Design the fixed base of a 20 kg robot arm; 400 a year, indoors. Datum: centre of the underside, z up, front at -x. It bolts down with M12 at (±130, ±214) and (±173, ±164). On top sits a reducer's output: 170 mm across, face at z = 70, nine M12 on a 140 circle put in from below, a 6 mm angle pin at x = 50. The reducer's 240 mm case turns above z = 80. A 62 mm cable pipe enters from below, its flange at z = 50 on four M4 on a 76 circle. Fork tubes, 180 long, seat at y = ±202 from z = 39 up, each on M8 at x = ±74, z = 52 and 70. Cables enter through a 154 x 114 panel at x = 233, centred at z = 59. A turning pin, 24 across at radius 134, z = 106 to 128, must meet 20 mm buffers 156.5 degrees either side of front. The reducer's old grease comes down at (-14, 44) and needs a way out that can be plugged. A 6 mm pin, let down from the turning part at (0, 134), sets its zero. The cable room also takes an M6 earth screw and a cable clamp on two M5. Loads, once, in a crash: 10,000 N m tilting; 80 kN at a buffer.

So many faces at different heights, plus a cable room inside, call for a cored casting, and the single 80 kN blow calls for an iron that stretches before it breaks: ductile iron, cast in sand.

The body is a low cone, 302 mm across at the foot and 270 at the deck, tied to a 22 mm foot by four 15 mm ribs. Between the reducer's face and the screw seats below are 20 mm of iron. Tilting in a crash pulls the worst screw with about 4 x 10,000 / (9 x 0.14) = 32 kN, about half the preload of a class 12.9 M12.

A hollow box runs back from the cone to the connector panel. On top of it the horn carries a buffer on each flank, so one lump of iron stops both directions. Two forked pads at the sides take the fork tubes. Deck, reducer recess and pipe bore are cut in one set-up, since they must share an axis. The deck is faced at z = 78, 2 mm below the turning case.

CAD program (build123d, mm):

```python
"""Base."""

import math
from functools import cache
from typing import NamedTuple
from build123d import *

RANGE = {1: [-155, 155], 2: [-140, 65], 3: [-75, 110], 4: [-180, 180], 5: [-25, 205], 6: [-360, 360]}
OVERTRAVEL = 1.5                        # from the end of a range to the hard stop
DRAFT, STOCK = 1.2, 3                   # of all castings
LEAD = 0.8                              # lead-in chamfer of a seat
PITCH = {3: 0.5, 4: 0.7, 5: 0.8, 6: 1, 8: 1.25, 10: 1.5, 12: 1.75}
TAP_DRILL = {3: 2.5, 4: 3.3, 5: 4.2, 6: 5, 8: 6.8, 10: 8.5, 12: 10.2}
CLEAR = {3: 3.4, 4: 4.5, 5: 5.5, 6: 6.6, 8: 9, 10: 11, 12: 13.5}
DOWEL_D = 6
DOWEL_SHANK = 9
ZERO_DEPTH = 8                          # of a zeroing hole, where no other depth is given
POINT = 140                             # of the drills on the mill
JIG_POINT = 118                         # of the drills in a jig
UP, DOWN = Plane.XY, Plane((0, 0, 0), (1, 0, 0), (0, 0, -1))
NEAR, FAR = Plane.XZ, Plane((0, 0, 0), (1, 0, 0), (0, 1, 0))
REAR = Plane.YZ


def polar(r, angle):
    return r * math.cos(math.radians(angle)), r * math.sin(math.radians(angle))


def circle_of(count, d, start=0, at=(0, 0)):
    """A bolt circle."""
    return [(at[0] + x, at[1] + y) for x, y in (polar(d / 2, start + 360 * k / count) for k in range(count))]


def corners(x, y, at=(0, 0)):
    return [(at[0] + sx * x, at[1] + sy * y) for sx, sy in ((1, 1), (-1, 1), (-1, -1), (1, -1))]


class Reducer(NamedTuple):
    """Its case seats on z = 0, with the pilot below and the output above"""
    ratio: float
    pilot: float
    pilot_l: float
    flange: float
    flange_t: float
    nose: float
    out: float
    out_z: float
    bolt: int
    bolts: list
    out_bolt: int
    out_bolts: list
    dowel_r: float
    kg: float
    hollow: float = 0
    crank_teeth: int = 0

    def __hash__(self):
        return hash(self.flange)

    @property
    def dowel(self):
        return [(-self.dowel_r, 0)]


R1 = Reducer(36.75, 202, 8, 240, 50, 50, 170, 60, 8, circle_of(10, 222, 18), 12, circle_of(9, 140), -50, 18.5, hollow=64)
R1_PORT = (-14, 44)
R1_PORT_D = 6
FOOT_L, FOOT_W, FOOT_T, FOOT_CORNER = 408, 480, 22, 50
FOOT_BOLTS, FOOT_BOLT, FOOT_SEAT = corners(130, 214) + corners(173, 164), 12, 10
DRAINS, DRAIN_D = circle_of(6, 216, 30), 9                      # in the deck
CONE_FOOT_R, CONE_TOP_R, DECK_Z, DECK_UNDER_Z, BASE_WALL = 151, 135, 78, 50, 12
RIB_T, RIB_R, RIB_ANGLES, RIB_WEB_R = 15, 212, (30, 150, 210, 330), 192
PAD_X, PAD_Y, PAD_WEB, PAD_NOTCH_Y = 85, 202, 21, 150           # the two forks that carry the fork pockets
BOX_X, BOX_Y, BOX_Z, BOX_FRONT_R = 233, 80, 118, 151
DECK_D, STEP_R, STEP_Z = 248, 127, 92                           # the deck is faced under the J1 reducer; behind it the box begins with a step
J1_OUTLET_Y, J1_OUTLET_Z = PAD_NOTCH_Y - 0.8, 60                # the grease outlet, in the notch of the far fork
FORK_Z = 39
FORK_BOLTS = corners(74, 9, (0, 61))
FORK_BOLT = 8
PLATE_Z = 59
PLATE_SCREWS = corners(72, 36) + [(0, 52), (0, -52)]
EARTH_X = 178
EARTH_AT = (52, 82)
CLAMP_X = 140
CLAMP_Y = -5
CLAMP_SCREWS = [(35, 45), (59, 45)]
PIPE_SCREWS = circle_of(4, 76, 45)
PIPE_SEAT = 62
PIPE_LEAD = 2
BUFFER_T = 20
HORN_Z, HORN_BACK_X = 126, 168                                  # the horn on the base that the pin of J1 meets from either side
J1_SEAT_Z = 130
PEG_R = 12
EAR_AT = (0, 134)


def outline(points):
    """A polygon; a third number rounds that corner."""
    face = Face(Wire.make_polygon([p[:2] for p in points]))
    for x, y, r in (p for p in points if len(p) == 3):
        face = face.fillet_2d(r, [face.vertices().sort_by_distance((x, y, 0))[0]])
    return face if face.normal_at().Z > 0 else -face


def oblong(x0, x1, y0, y1, r=0):
    return outline([(*p, r) if r else p for p in ((x0, y0), (x1, y0), (x1, y1), (x0, y1))])


def turned(profile, on=UP, at=(0, 0)):
    """A solid of revolution through (radius, height) corners."""
    return on.location * Pos(*at) * Solid.revolve(Plane.XZ * outline(profile), 360, Axis.Z)


def rod(d, z0, z1, on=UP, at=(0, 0)):
    return on.location * Pos(*at, min(z0, z1)) * Solid.make_cylinder(d / 2, abs(z1 - z0))


def prism(sketch, z0, z1, on=UP):
    return Solid.extrude(on.offset(z0) * sketch, on.z_dir * (z1 - z0))


def drawn(sketch, below, above, on=UP):
    """A prism with draft, widest at its parting plane."""
    with BuildPart() as p:
        for height in (above, below):
            if height:
                extrude(on * sketch, height, taper=DRAFT) if height > 0 else extrude(-(on * sketch), -height, taper=DRAFT)
    return p.part


def cut(*solids):
    add(list(solids), mode=Mode.SUBTRACT)


def level(part, axis, height):
    """The edges that lie in one plane across that axis."""
    k = [Axis.X, Axis.Y, Axis.Z].index(axis)
    return [e for e in part.edges() if all(abs(tuple(e @ t)[k] - height) < 1e-3 for t in (0, 0.3, 0.7))]


class Bore(NamedTuple):
    """A round seat or spot face."""
    name: str
    d: float
    top: float
    floor: float
    at: tuple = (0, 0)
    lead: float = 0

    def solids(self, point):
        r, mouth = self.d / 2, self.d / 2 + self.lead
        wall = [(r, self.top - self.lead), (mouth, self.top)] if self.lead else []
        return [turned([(0, self.floor), (r, self.floor), *wall, (mouth, self.top + 1), (0, self.top + 1)], at=self.at)]


class LeadIn(NamedTuple):
    """A 30 degree mouth that takes an O-ring into a bore."""
    name: str
    d: float
    top: float
    floor: float
    at: tuple = (0, 0)

    def solids(self, point):
        mouth = self.d / 2 + (self.top - self.floor) * math.tan(math.radians(30))
        return [turned([(0, self.floor), (self.d / 2, self.floor), (mouth, self.top), (0, self.top)], at=self.at)]


class Pocket(NamedTuple):
    """A rectangle with round corners; where it runs off the piece it is a flat or a step."""
    name: str
    x: tuple
    y: tuple
    top: float
    floor: float
    r: float = 0

    def solids(self, point):
        return [prism(oblong(*self.x, *self.y, self.r), self.floor, self.top + 1)]


class Holes(NamedTuple):
    """kind: drill, ream, tap, or sink for a flat counterbore. depth is that of the full size."""
    name: str
    kind: str
    d: float
    spots: list
    top: float
    depth: float
    countersink: float = 0

    @property
    def drill(self):
        return {"tap": TAP_DRILL.get(self.d), "ream": round(self.d - (0.1 if self.d < 13 else 0.5), 1)}.get(self.kind, self.d)

    @property
    def drilled(self):
        return self.depth + {"tap": 1.6 * PITCH.get(self.d, 0), "ream": 1}.get(self.kind, 0)

    def solids(self, point):
        cone = 0 if self.kind == "sink" else self.drill / 2 / math.tan(math.radians(point / 2))
        end = self.top - self.drilled
        full = end if self.kind == "ream" and point == JIG_POINT else self.top - self.depth
        pilot = [(self.drill / 2, z) for z in sorted({end, full}) if self.drill < self.d]
        mouth = [(self.d / 2, self.top - (self.countersink - self.d) / 2), (self.countersink / 2 + 1, self.top + 1)] if self.countersink else [(self.d / 2, self.top + 1)]
        profile = [(0, end - cone), *pilot, (self.d / 2, full), *mouth, (0, self.top + 1)]
        return [turned(profile, at=spot) for spot in self.spots]


class Side(NamedTuple):
    """What is machined from one side of a piece: on the mill, or in a drill jig."""
    plane: Plane
    features: list
    jig: bool = False


def machine(*sides):
    for side in sides:
        for feature in side.features:
            cut(*(side.plane.location * s for s in feature.solids(JIG_POINT if side.jig else POINT)))


def moved(plane, *origin):
    return Plane(origin, plane.x_dir, plane.z_dir)


def turn_about(points, angle, at=(0, 0)):
    c, s = polar(1, angle)
    return [(at[0] + c * x - s * y, at[1] + s * x + c * y) for x, y in points]


def flipped(points):
    """The same places, seen from the other side."""
    return [(x, -y) for x, y in points]


def grease_outlet(plane, size, outside, inside):
    """A plug's thread in a wall, and the passage on to the grease way"""
    depth = 1.5 * size
    return Side(plane, [Holes("grease plug", "tap", size, [(0, 0)], outside, depth),
                        Holes("passage", "drill", TAP_DRILL[size], [(0, 0)], outside - depth, outside - depth - inside + 2)], jig=True)


def zero_hole(plane, top, at=(0, 0), depth=ZERO_DEPTH):
    """The reamed hole for the pin that sets the zero of the turning part"""
    return Side(plane, [Holes("zeroing hole", "ream", DOWEL_D, [at], top, depth)], jig=True)


def link_seat(r, face, seat):
    """The recess and dowel hole by which a link sits on a reducer's output."""
    return [Bore("output recess", r.out, face, seat, lead=LEAD), Holes("dowel", "ream", DOWEL_D, r.dowel, seat, DOWEL_SHANK)]


HORN_BEARING, HORN_FACE = 180 - RANGE[1][1] - OVERTRAVEL, PEG_R + BUFFER_T       # of the pin when it touches a buffer, and from there to the horn
BASE_SIDES = {
    "drains": Side(UP, [Holes("drains", "drill", DRAIN_D, DRAINS, DECK_Z + STOCK, DECK_Z - DECK_UNDER_Z + 2 * STOCK + 1)], jig=True),
    "under": Side(DOWN, [
        Pocket("base face", (-FOOT_L / 2 - 5, BOX_X + 5), (-FOOT_W / 2 - 5, FOOT_W / 2 + 5), STOCK, 0),
        Bore("seat of the carrier screws", R1.out - 4, STOCK - DECK_UNDER_Z, -DECK_UNDER_Z),
        LeadIn("mouth of the cable pipe bore", PIPE_SEAT, -DECK_UNDER_Z, -DECK_UNDER_Z - PIPE_LEAD),
        Holes("cable pipe screws", "tap", 4, PIPE_SCREWS, -DECK_UNDER_Z, 10),
        Holes("foot bolts", "drill", CLEAR[FOOT_BOLT], FOOT_BOLTS, 0, FOOT_SEAT + 0.5)]),
    "top": Side(UP, [
        Bore("deck", DECK_D, DECK_Z + STOCK, DECK_Z), *link_seat(R1, DECK_Z, J1_SEAT_Z - R1.out_z),
        Bore("cable pipe bore", PIPE_SEAT, J1_SEAT_Z - R1.out_z, DECK_UNDER_Z - 1),
        *(Pocket("fork pocket seat", (-PAD_X - 15, PAD_X + 15), sorted((s * PAD_Y, s * (PAD_Y + 20))), DECK_Z, FORK_Z) for s in (1, -1)),
        Holes("carrier screws", "drill", CLEAR[R1.out_bolt], R1.out_bolts, J1_SEAT_Z - R1.out_z, 21),
        Holes("grease way", "drill", R1_PORT_D, [R1_PORT], J1_SEAT_Z - R1.out_z, J1_SEAT_Z - R1.out_z - J1_OUTLET_Z)]),
    "foot": Side(UP, [Holes("heads of the foot bolts", "sink", 22, FOOT_BOLTS, FOOT_T, FOOT_T - FOOT_SEAT)]),
    "outlet": grease_outlet(moved(FAR, R1_PORT[0], 0, J1_OUTLET_Z), 12, J1_OUTLET_Y, R1_PORT[1]),
    "zero": zero_hole(UP, DECK_Z, EAR_AT, 12),
    "near": Side(NEAR, [Holes("fork pocket", "tap", FORK_BOLT, FORK_BOLTS, PAD_Y, 18)], jig=True),
    "far": Side(FAR, [Holes("fork pocket", "tap", FORK_BOLT, flipped(FORK_BOLTS), PAD_Y, 18)], jig=True),
    "box": Side(REAR, [Holes("earth screw", "tap", 6, [EARTH_AT], EARTH_X, 13),
                       Holes("cable clamp", "tap", 5, turn_about(CLAMP_SCREWS, 0, (CLAMP_Y, BASE_WALL)), CLAMP_X, 12)], jig=True),
    "rear": Side(moved(REAR, 0, 0, PLATE_Z), [Holes("connector plate", "tap", 4, PLATE_SCREWS, BOX_X, 10)], jig=True)}


@cache
def base_body():
    """The outside of the base. The connector box runs on as a core print."""
    x, y, top = FOOT_L / 2, FOOT_W / 2, UP.offset(FOOT_T - 1)
    with BuildPart() as foot:
        add(drawn(outline([(sx * a, sy * b, 12) for sx, sy in corners(1, 1) for a, b in ((x, y - FOOT_CORNER), (x - FOOT_CORNER, y))[::sx * sy]]), 0, FOOT_T + STOCK, UP.offset(-STOCK)))
        fillet(level(foot.part, Axis.Z, FOOT_T), 2)
    with BuildPart() as ribs:
        add([drawn(oblong(CONE_TOP_R - 20, RIB_R + 5, -RIB_T / 2, RIB_T / 2), 0, DECK_Z, top).rotate(Axis.Z, a) for a in RIB_ANGLES])
        add(drawn(outline([(0, 0), polar(RIB_WEB_R, RIB_ANGLES[-1]), polar(RIB_WEB_R, RIB_ANGLES[0])]), 0, DECK_Z, top))     # no thin sand between rib and box
        add(turned([(0, FOOT_T - 1), (RIB_R, FOOT_T - 1), (CONE_TOP_R - 4, DECK_Z - 1), (0, DECK_Z - 1)]), mode=Mode.INTERSECT)
    with BuildPart() as forks:
        end, gap = PAD_Y + STOCK, PAD_X - PAD_WEB
        half = [(PAD_X, end, 2), (gap, end, 2), (gap, PAD_NOTCH_Y, 6), (-gap, PAD_NOTCH_Y, 6), (-gap, end, 2), (-PAD_X, end, 2)]
        add(drawn(outline(half + [(-a, -b, r) for a, b, r in half]), 0, DECK_Z - FOOT_T + 1, top))
    with BuildPart() as box:
        add(drawn(oblong(100, BOX_X + 30, -BOX_Y, BOX_Y), 0, BOX_Z + STOCK, UP.offset(-STOCK)))
        fillet(level(box.part, Axis.Z, BOX_Z), 2)
        cut(turned([(0, STEP_Z), (BOX_FRONT_R, STEP_Z), (BOX_FRONT_R + 14, BOX_Z + 1), (0, BOX_Z + 1)]))
        flank = turn_about([(STEP_R - 12, -HORN_FACE), (BOX_FRONT_R + 2, -HORN_FACE)], HORN_BEARING)
        flank += [(HORN_BACK_X, flank[-1][1], 5)]
        add(drawn(outline([(x, -y, *r) for x, y, *r in flank] + flank[::-1]), 0, HORN_Z - DECK_Z, UP.offset(DECK_Z)))
        cut(turned([(0, DECK_Z), (STEP_R, DECK_Z), (STEP_R + 1.2, HORN_Z + 1), (0, HORN_Z + 1)]))
    with BuildPart() as p:
        add(foot.part)
        add(turned([(0, FOOT_T - 1), (CONE_FOOT_R + 12, FOOT_T - 1), (CONE_FOOT_R, FOOT_T + 1, 8), (CONE_TOP_R, DECK_Z, 4), (0, DECK_Z)]))
        add([ribs.part, forks.part, box.part])
        add(turned([(0, DECK_Z - 1), (DECK_D / 2 - 0.5, DECK_Z - 1), (DECK_D / 2 - 1, DECK_Z + STOCK), (0, DECK_Z + STOCK)]))
    return p.part


@cache
def base_cores():
    """The room under the deck, the cable way and the connector box"""
    roof, wide = DECK_UNDER_Z - STOCK, BOX_Y - BASE_WALL - 1
    with BuildPart() as p:
        add(turned([(0, -30), (CONE_FOOT_R - 17, -30), (CONE_FOOT_R - 14, -STOCK), (CONE_FOOT_R - 14, FOOT_T), (CONE_TOP_R - 5, roof, 6),
                    (R1.out / 2 + 4, roof), (PIPE_SEAT / 2 - STOCK, roof), (PIPE_SEAT / 2 - STOCK, DECK_Z + STOCK), (0, DECK_Z + STOCK)]))
        front = BOX_FRONT_R + BASE_WALL + 2
        way = [(100, BASE_WALL), (BOX_X + 5, BASE_WALL), (BOX_X + 5, BOX_Z - BASE_WALL), (front + 8, BOX_Z - BASE_WALL, 6), (front - 4, roof + 22, 10), (CONE_TOP_R - 2, roof + 20, 8), (CONE_TOP_R - 14, roof - 2), (100, roof - 2)]
        add(prism(outline(way), -wide, wide, NEAR))
        cut(rod(20, BOX_FRONT_R, EARTH_X, REAR, EARTH_AT), prism(oblong(CLAMP_Y + CLAMP_SCREWS[0][0] - 10, BOX_Y - 4, roof + 2, DECK_Z, 4), R1.out / 2, CLAMP_X, REAR))
        add(base_body() & prism(oblong(BOX_X, BOX_X + 50, -100, 100), -10, BOX_Z + 10))
    return [p.part]


with BuildPart() as p:
    add(base_body())
    cut(*base_cores())
    machine(*BASE_SIDES.values())

result = p.part
```
